- 100,000 a year of the front half of a three-pole 80 A breaker's insulating case. Arc gas must leave at the line end, away from the operator.
- Datum: panel face, case centre; x toward the line end, z up. Poles at y 0 and ±30 mm.
- Base: 150 x 91 mm, seam at z 41, pole walls at y ±14.3 to ±16.3, M8 terminals at x ±66, their straps' tops at z 23.5. Screws at x 50 and -53.3, y ±15; x 50.3, y ±41. Round the line end's four, spigots 5.6 mm across rise 7 mm above the seam.
- Panel screws: M4, x ±64.5, y ±15, put in through the cover.
- Handle: pivot x 0, z 28.5; skirt radius 41 mm; swings 14.5° toward the line end and 15° back, where the cover stops it. 120 N shove at 58.7 mm radius.
- Test button: 5.7 mm head, 2.8 mm stem, x -34.2, y 18.6.
- Crossbar: 11 mm journals, x -4.5, z 13, in open base slots.
- Trip bar: 6 mm, x -38.5, z 41, so half of it lies in the cover.
- Arc chutes: x 22 to 46, tops at z 48.5.
- Vent baffles: 19.8 mm wide, x 54.2 to 55.7, tops at z 50.
- Creepage between poles: 12.5 mm.

The cover closes the arc chambers, so it is BMC, which does not melt near an arc. It is compression moulded and parted at the seam.

The handle's window is 33 x 15 mm, and its end is the handle's back stop. The shove puts about 120 x 58.7/45 = 160 N on that edge. A bezel 3.5 mm high therefore deepens the edge to about 4.7 mm. Behind it, a vault follows the skirt with 0.25 mm of gap.

Tongues reach 6 mm below the seam beside the base's pole walls, so a leakage path has to go down and round them. Longer tongues fill the base's slots above the crossbar and complete its bearings.

A rib ends 0.2 mm above the arc chutes and keeps them down. Vent mouths 17.8 mm wide open into the line terminal bays, away from the operator. The button's bore ends in a web with a D-shaped hole, which keeps the stem from turning.

The model, in CadQuery:

```python
"""Cover."""

from math import radians, tan
import cadquery as cq

LENGTH, WIDTH = 150, 91
END, SIDE = LENGTH / 2, WIDTH / 2
SEAM, SHOULDER, DECK, BEZEL = 41, 60.5, 67.5, 71
DECK_X, BEZEL_X, LABEL_X, LABEL_Y = (-46, 41.5), (-25.5, 24), (-28.5, 30.5), (12, 43.8)
BEZEL_HALF, WINDOW_X, WINDOW_Y = 11, 16.5, 7.5
REBATE_X, REBATE_Y = 71, 44
PITCH = 30
POLES, BOTH = (-PITCH, 0, PITCH), (-1, 1)
BAY_X = 58.4
BAY_HALF = 9
MOUNT_X = 64.5
MOUNT_Y = 15
MOUNT_BORE = 7.7
GROOVE_Y = 16.4  # dovetails for phase barriers
SHROUD_HOLE = (59.7, 42.3)
BORE_SCREWS, POCKET_SCREW, SCREW_SEAT = ((50, 15), (-53.3, 15)), (50.3, 41), 53
DRAFT = 0.6
WALL = 2.5
FLOOR = 7.5
LAP = 6
ROOM_HALF = 14.3
POLE_WALL = 2
ROOM_SIDE = 41.8
ROOMS = ((-ROOM_HALF, ROOM_HALF), (ROOM_HALF + POLE_WALL, ROOM_SIDE))
TRIP_ROOM = (-48, -34.4)
CHUTE_ROOM = (21.7, 46.3)
BAY_TONGUE = (-56.1, -54.2)
LAPS = (((-28, 46), (16.5, 18.2)), ((17.2, 46), (40.1, 41.6)))  # tongues of the cover along the pole and side walls
SPIGOT_D, SPIGOT_H = 5.6, 7  # sleeves the line end's cover screws across the seam
PAD_Z = 21
STRAP_T = 2.5
PIVOT, DRUM_R = (0, 28.5), 41
WING_R = 37
SKIRT = ((8.9, DRUM_R), (9.3, WING_R + 1.5), (10.8, WING_R), (13.6, WING_R), (13.8, 25))  # half width and radius of the handle's skirt
SHAFT = (-4.5, 13)
BAR = (-38.5, SEAM)
BAR_D = 6
NECK_D = 11
PLAY = 0.1
BUTTON = (-34.2, 18.6)
BUTTON_D = 5.7
BUTTON_SEAT = 57.5
BUTTON_FLAT = 0.8
CHUTE_X = 34
CHUTE_H = 41
BAFFLE_X, BAFFLE_Z, BAFFLE_W, BAFFLE_H, BAFFLE_T, FLAP_T, VENT_TOP = 54.2, 23.7, 19.8, 26.3, 1.5, 0.3, 55.5
BAFFLE_SLOT = (BAFFLE_X - 0.2, BAFFLE_X + BAFFLE_T + FLAP_T + 0.3)


def xyz(p, y=0):
    return p[0], y, p[1]


def oblong(x0, x1, y0, y1, r=0):
    return [(x0, y0, r), (x1, y0, r), (x1, y1, r), (x0, y1, r)]


def sketch(corners):
    points = [c[:2] for c in corners]
    s = cq.Sketch().polygon([*points, points[0]])
    for x, y, *r in corners:
        if any(r):
            s = s.vertices(cq.selectors.NearestToPointSelector((x, y, 0))).fillet(r[0]).reset()
    return s


def paired(solid, z0, z1):
    """Stands a moulded feature on z0, toward z1, on both sides of the middle plane."""
    if z1 < z0:
        solid = solid.mirror("XY")
    solid = solid.translate((0, 0, z0))
    return solid.union(solid.mirror("XZ")) if solid.val().Center().y > 1 else solid


def drafted(corners, z0, z1):
    return paired(cq.Workplane("XY").placeSketch(sketch(corners)).extrude(abs(z1 - z0), taper=DRAFT), z0, z1)


def block(xs, ys, z0, z1, r=0):
    return drafted(oblong(*xs, *ys, r), z0, z1)


def cone(x, y, d, z0, z1):
    h = abs(z1 - z0)
    solid = cq.Solid.makeCone(d / 2, d / 2 - h * tan(radians(DRAFT)), h, cq.Vector(x, y, 0))
    return paired(cq.Workplane(obj=solid), z0, z1)


def button_bore(r0, r1, depth):
    """A round hole from the deck, r0 at its bottom and r1 at its top."""
    return cq.Workplane(obj=cq.Solid.makeCone(r0, r1, depth, cq.Vector(*BUTTON, DECK - depth)))


def span(middle, half):
    return middle - half, middle + half


def case_plan():
    quarter = [(BAY_X, BAY_HALF, 3), (END, BAY_HALF, 1.8), (END, PITCH - BAY_HALF, 1.8), (BAY_X, PITCH - BAY_HALF, 3), (BAY_X, PITCH + BAY_HALF, 3),
               (END, PITCH + BAY_HALF, 1.2), (END, REBATE_Y, 1), (REBATE_X, REBATE_Y, 0.3), (REBATE_X, SIDE, 1)]
    return [(sx * x, sy * y, r) for sx, sy in ((1, 1), (-1, 1), (-1, -1), (1, -1)) for x, y, r in quarter[::sx * sy]]


def dovetail(end):
    return [(end * x, GROOVE_Y + y) for x, y in ((END - 4, -2.1), (END + 0.5, -1.2), (END + 0.5, 1.2), (END - 4, 2.1))][::end]


def cover_body():
    """The cover with all that is formed from its front and sides."""
    body = drafted(case_plan(), SEAM, DECK)
    for x, end in zip(DECK_X, (-1, 1)):
        body = body.cut(
            cq.Workplane("XZ")
            .polyline([(x, DECK + 1), (x + end * 0.6, SHOULDER), (end * (END + 1), SHOULDER), (end * (END + 1), DECK + 1)])
            .close()
            .extrude(WIDTH / 2 + 1, both=True)
        )
    body = (
        body.edges()
        .filter(lambda e: abs(e.Center().z - DECK) < 0.01 or (abs(e.Center().z - SHOULDER) < 0.01 and e.Length() < 60))
        .fillet(0.6)
    )
    body = body.union(block(BEZEL_X, span(0, BEZEL_HALF), DECK, BEZEL, r=1))
    body = body.faces(">Z").edges().fillet(0.5)
    body = body.cut(block(span(0, WINDOW_X), span(0, WINDOW_Y), BEZEL, DECK - WALL - 1))
    body = body.cut(block(LABEL_X, LABEL_Y, DECK, DECK - 0.3))
    for end in (1, -1):
        body = (
            body.cut(drafted(dovetail(end), SHOULDER + 1, SEAM - 1))
            .cut(cone(end * MOUNT_X, MOUNT_Y, 8.5, SHOULDER, SHOULDER - 3.5))
            .cut(cone(end * MOUNT_X, MOUNT_Y, MOUNT_BORE, SHOULDER, SEAM - 1))
            .cut(cone(end * SHROUD_HOLE[0], SHROUD_HOLE[1], 2.5, SHOULDER, SHOULDER - 6))
        )
    for x, y in BORE_SCREWS:
        body = body.cut(cone(x, y, 6.8, SHOULDER, SCREW_SEAT))
    body = body.cut(block(span(POCKET_SCREW[0], 4.4), (POCKET_SCREW[1] - 4.4, SIDE + 8), SHOULDER + 1, SCREW_SEAT - 1.5, 4.3))
    return body.cut(button_bore(BUTTON_D / 2 + 0.05, BUTTON_D / 2 + 0.2, DECK - BUTTON_SEAT))


def drum(gap=0):
    half = [*[(y + gap, r + gap) for y, r in SKIRT], (ROOM_HALF, 0)]
    return (
        cq.Workplane("YZ", origin=xyz(PIVOT))
        .polyline([(s * y, -r) for s in BOTH for y, r in half[::s]])
        .close()
        .revolve(360, (0, 0, 0), (1, 0, 0))
    )


rooms = cq.Workplane("XY")
for ys in ROOMS:
    rooms = (
        rooms.union(block((TRIP_ROOM[0], CHUTE_ROOM[1] - 1.7), ys, SEAM, SHOULDER - WALL, r=0.8))
        .union(block((DECK_X[0] + WALL, DECK_X[1] - WALL), ys, SEAM, DECK - WALL))
        .union(block(CHUTE_ROOM, ys, SEAM, FLOOR + CHUTE_H + 0.2))
    )
for y in POLES[1:]:
    rooms = (
        rooms.union(block((BAY_TONGUE[1] + 0.1, 0), span(y, 9.5), SEAM, SHOULDER - WALL, r=1))
        .union(block((CHUTE_X, BAY_X), span(y, 6.5), SEAM, BAFFLE_Z + BAFFLE_H - 1.5))
        .union(block((CHUTE_X, BAFFLE_X - WALL), span(y, 4.8), SEAM, SHOULDER - WALL, r=1))
        .union(block(BAFFLE_SLOT, span(y, BAFFLE_W / 2 + 0.3), SEAM, BAFFLE_Z + BAFFLE_H + 0.2))
        .union(block((BAFFLE_X + BAFFLE_T - 0.3, BAY_X + 3), span(y, BAY_HALF - 0.1), SEAM, VENT_TOP))  # vent mouth
    )
rooms = rooms.cut(block(span(CHUTE_X + 5, 1.2), span(0, SIDE), DECK, FLOOR + CHUTE_H + 0.2))  # rib over the chutes
rooms = rooms.cut(block((LAPS[0][0][0] - 0.3, CHUTE_ROOM[1] + 1), (PITCH / 2, LAPS[0][1][1] + 0.3), DECK, SEAM))  # thicker walls carry the laps
rooms = rooms.cut(block((LAPS[1][0][0] - 0.3, CHUTE_ROOM[1] + 1), (LAPS[1][1][0] - 0.3, SIDE), DECK, SEAM))
for end in BOTH:  # lips over the handle's skirt
    rooms = rooms.cut(block(span(end * (WINDOW_X + 3), 2.5), span(0, PITCH / 2), DECK, DECK - 2 * WALL))
rooms = rooms.cut(button_bore(4.3, 4.5, DECK - BUTTON_SEAT + 2))

vault = drum(0.25).intersect(block(span(0, WINDOW_X + 7), span(0, PITCH), DECK - 2 * WALL - 1, BEZEL))

cover = cover_body().cut(rooms).cut(vault)
# Tongues that shut the crossbar's bearings and the load bays, and lap the pole walls
cover = (
    cover.union(block(span(SHAFT[0], NECK_D / 2 + 0.15), span(ROOM_HALF + POLE_WALL / 2, POLE_WALL / 2 - 0.05), SEAM, SHAFT[1] + 3.5))
    .union(block(span(SHAFT[0], NECK_D / 2 + 0.15), span(ROOMS[1][0], 1), SEAM, SHAFT[1] + 10))
    .union(block(span(SHAFT[0], NECK_D / 2 + 4), (LAPS[0][1][0], LAPS[0][1][1] + 0.25), SEAM, SHAFT[1] + 10))
)
for y in POLES[1:]:
    cover = cover.union(block(BAY_TONGUE, span(y, BAY_HALF - 0.2), SEAM, PAD_Z + STRAP_T + 0.4))
for xs, ys in LAPS:
    cover = cover.union(block(xs, ys, SEAM, SEAM - LAP))
for centre, d in ((BAR, BAR_D), (SHAFT, NECK_D)):
    cover = cover.cut(cq.Workplane("XZ", origin=xyz(centre)).cylinder(PITCH + 6, d / 2 + PLAY))
for x, y in (*BORE_SCREWS, POCKET_SCREW):
    cover = cover.cut(cone(x, y, 3.5, SEAM, SCREW_SEAT + 1))
    if x > 0:
        cover = cover.cut(cone(x, y, SPIGOT_D + 0.3, SEAM, SEAM + SPIGOT_H + 0.3))
cover = cover.cut(cq.Workplane("XY", origin=(*BUTTON, BUTTON_SEAT - 2)).circle(1.55).extrude(2))
cover = cover.union(
    cq.Workplane("XY", origin=(BUTTON[0] - BUTTON_FLAT - PLAY - 0.5, BUTTON[1], BUTTON_SEAT - 2))
    .box(1, 3, 2, centered=(True, True, False))
)

result = cover
```
